Needed: the driven wheel of a toothed belt on a tubular shaft, in a tight nest of turning parts. Distances run backward from the tube's rear end.

- Tube: 17.01 mm outside, 14 mm bore. Its bearing's inner ring, 19.9 mm across, has its face 13 mm forward of the tube's end.
- Belt: HTD 5M, 10 mm wide, running from 15.5 to 25.5 mm. The motor's pulley has 28 teeth, the ratio is 1:1, and its only flange is on the rear side.
- A second pulley with a 29 mm bore surrounds the axis from 11.5 mm backward to the bearing forward. It turns at its own speed. Two M3 screws through its wall hold the bearing's outer ring; they reach in to 12 mm from the axis, and lie from 10 to 13 mm forward of the tube's end.
- A sleeve 20 mm across, also at its own speed, lies on the axis from 2 mm backward.
- Peak torque 2.1 Nm at up to 5,900 rpm, reversing.
- 1,000 a year.

With a 1:1 ratio the wheel has 28 teeth and measures 43.4 mm over them. The belt runs well behind the tube's end, so the pulley is a cup: a toothed rim at the back and a long hub reaching forward onto the tube.

Its neighbours set the diameters. The rear bore is 22 mm, 1 mm clear of the sleeve. The hub is 26 mm, 1.5 mm clear of the pulley round it, and ends in a 20 mm nose against the bearing's inner ring. The nose is 3.5 mm long, which keeps the hub's shoulder 0.5 mm behind the two M3 screws.

The front 13 mm of the bore is 16.96 mm, pressed 0.05 mm tight on the tube. Two M4 set screws at right angles back it up; at 4 mm long they stay inside the 4.5 mm wall. The rim is 12 mm wide with one 48 mm flange in front. The motor's pulley guards the other side, and the open end lets the belt slip on.

I turn it from 6061 and mill the grooves; the light metal keeps inertia low.

The model, in FreeCAD:

```python
"""A5 pulley. Its axis is z, which runs forward; the tube's rear end is at z = -96."""

import math
import FreeCAD as App
import Part
from FreeCAD import Vector


def polar(radius, angle):
    return radius * math.cos(math.radians(angle)), radius * math.sin(math.radians(angle))


def tapped(size, hub, shaft, z, angle=90):
    """The hole of an ISO 4026 set screw through a hub's wall onto its shaft."""
    depth = (hub - shaft) / 2 + 0.5
    outward = Vector(*polar(1, angle), 0)
    return Part.makeCylinder(size / 2, depth + 1, outward * (hub / 2 - depth) + Vector(0, 0, z), outward)


PRESS = 0.02

BELT_PITCH = 5
BELT_LINE = 0.57
GROOVE_WIDTH = 3.2
GROOVE_DEPTH = 2.2
GROOVE_TIP = 0.48
ARM_PULLEY_TEETH = 28
ARM_PULLEY_D = round(ARM_PULLEY_TEETH * BELT_PITCH / math.pi - 2 * BELT_LINE, 1)
EDGE = 0.3
A5_PULLEY_SCREWS = [tapped(4, 26, 17, -90, angle) for angle in (90, 180)]


def spun(corners):
    """Revolves an (r, z) outline about the z axis."""
    points = [Vector(r, 0, z) for r, z in corners]
    face = Part.Face(Part.makePolygon(points + points[:1]))
    return face.revolve(Vector(0, 0, 0), Vector(0, 0, 1), 360)


def belt_teeth(d, count):
    """The section of an HTD 5M pulley: round grooves that blend into the rim."""
    rim, groove = d / 2, GROOVE_WIDTH / 2
    centre = rim - GROOVE_DEPTH + groove
    tip_centre = rim - GROOVE_TIP
    reach = groove + GROOVE_TIP
    tip_angle = math.degrees(math.acos((centre**2 + tip_centre**2 - reach**2) / (2 * centre * tip_centre)))

    # One groove at +x, with the rounded tip on its +y side
    tip = Vector(*polar(tip_centre, tip_angle), 0)
    to_groove = (Vector(centre, 0, 0) - tip) * (1 / reach)
    to_rim = tip * (1 / tip_centre)
    low = tip + to_groove * GROOVE_TIP
    high = tip + to_rim * GROOVE_TIP
    middle = tip + (to_groove + to_rim).normalize() * GROOVE_TIP

    def flipped(p):
        return Vector(p.x, -p.y, 0)

    step = 360 / count
    following = App.Rotation(Vector(0, 0, 1), step).multVec(flipped(high))
    points = [
        flipped(high), flipped(middle), flipped(low),
        Vector(rim - GROOVE_DEPTH, 0, 0),
        low, middle, high,
        Vector(*polar(rim, step / 2), 0),
        following,
    ]
    edges = []
    for i in range(count):
        turn = App.Rotation(Vector(0, 0, 1), i * step)
        placed = [turn.multVec(p) for p in points]
        edges += [Part.Arc(*placed[k:k + 3]).toShape() for k in (0, 2, 4, 6)]
    return Part.Face(Part.Wire(edges))


d, start, end = ARM_PULLEY_D, -122.5, -110.5

# Toothed step, with its front rim chamfered by a 45 degree cone
section = belt_teeth(d, ARM_PULLEY_TEETH)
section.translate(Vector(0, 0, start))
teeth = section.extrude(Vector(0, 0, end - start))
r = d / 2 - EDGE - 1
teeth = teeth.common(Part.makeCone(r, r + 14, 14, Vector(0, 0, start - 1)))

# Flange and hub
hub = spun([
    (0, end),
    (24 - EDGE, end), (24, end + EDGE),
    (24, -109 - EDGE), (24 - EDGE, -109),
    (13, -109),
    (13, -86.5 - EDGE), (13 - EDGE, -86.5),
    (10, -86.5),
    (10, -83 - EDGE), (10 - EDGE, -83),
    (0, -83),
])

# Stepped bore
seat = 17 / 2 - PRESS
bore = spun([
    (0, start),
    (11 + EDGE, start), (11, start + EDGE),
    (11, -96),
    (seat + EDGE, -96), (seat, -96 + EDGE),
    (seat, -83 - EDGE), (seat + EDGE, -83),
    (0, -83),
])

wheel = teeth.fuse(hub).removeSplitter().cut(bore)
for screw in A5_PULLEY_SCREWS:
    wheel = wheel.cut(screw)

result = wheel.removeSplitter()
Part.show(result)
```
